- Clamps the flat glass of an underwater camera, and is the visible rim of the port.
- Datum: the glass's seat, z = 0 on the camera's axis, z forward.
- Glass: 37 mm across, 5 mm thick, with a 0.5 mm shim on it, 30 mm bore. An O-ring lies under the glass.
- Housing: anodised aluminium, internal thread M40 x 1, front end at z = 11.5.
- Outer shell: a 43 mm hole round the rim; its skin there is at z = 16.0 to 16.4.
- The lens, 10 mm across, has its middle at z = -1 and its edge at z = -2, and needs a clear view 40 degrees to every side.
- The sea presses the glass home with 1.0 MPa; the clamp need only close the O-ring at the surface.
- Fitted by hand, and no stray reflections into the lens.
- 3,000 a year, salt water.

The clamp must press on the glass and nowhere else. Its end meets the shim at z = 5.5, while the underside of its head stops at z = 11.8, 0.3 mm clear of the housing. Tightening therefore always reaches the O-ring.

The bore starts at 29 mm and opens as a cone to 39.6 mm at the front. From the middle of the lens that leaves 49 degrees free, but from its near edge only 39 in a straight line. The glass helps: in its 5 mm a ray of 40 degrees runs at 25. Such a ray from the lens's edge reaches the front 5 + 2 x 0.84 + 5 x 0.47 + 11 x 0.84 = 18.2 mm from the axis, 1.6 mm inside the rim, and under water it has more room still. So the 40 required are met. The head is 42.6 mm across, 0.2 mm inside the shell's hole all round, and its face at z = 16 stays just behind the skin, where most knocks miss it.

It is turned from 6061 bar, the housing's own metal, so the two do not corrode each other in salt water. Black hard anodising protects it and dulls reflections. The thread has a lead-in at its start and a relief under the head, and the rim is knurled in the same chucking for tightening by hand.

The model, in FreeCAD:

```python
"""Camera surround. Clamps the glass, and is the port's black surround; its rim, which the shells hide, is knurled for the hand.

Z runs forward on the camera's axis, and the glass's seat, the brief's datum, lies at z = 184. Knurl and thread are drawn smooth.
"""

import FreeCAD as App
import Part
from FreeCAD import Vector

PORT_R, PORT_FACE = 21.3, 200  # camera surround
CAMERA_SEAT = 184
CAMERA_END = 195.5
CAMERA_RING = 40  # M40 x 1
GLASS_T = 5


def turned(profile):
    """A solid of revolution about Z from (radius, z) corners."""
    points = [Vector(radius, 0, z) for radius, z in profile]
    face = Part.Face(Part.makePolygon(points + points[:1]))
    return face.revolve(Vector(0, 0, 0), Vector(0, 0, 1), 360)


RING_Z = CAMERA_SEAT + GLASS_T + 0.5  # the clamp ring's end, on a nylon shim
RING_PLAY = 0.3  # between the head and the housing, so that the ring bears on the shim alone

r, head = CAMERA_RING / 2, CAMERA_END + RING_PLAY

result = turned([(14.5, RING_Z), (r - 0.7, RING_Z), (r, RING_Z + 0.7), (r, head - 1.5), (r - 0.7, head - 1.5), (r - 0.7, head), (PORT_R, head), (PORT_R, PORT_FACE),
               (PORT_R - 1.5, PORT_FACE), (14.5, RING_Z + 1.5)])
Part.show(result)
```
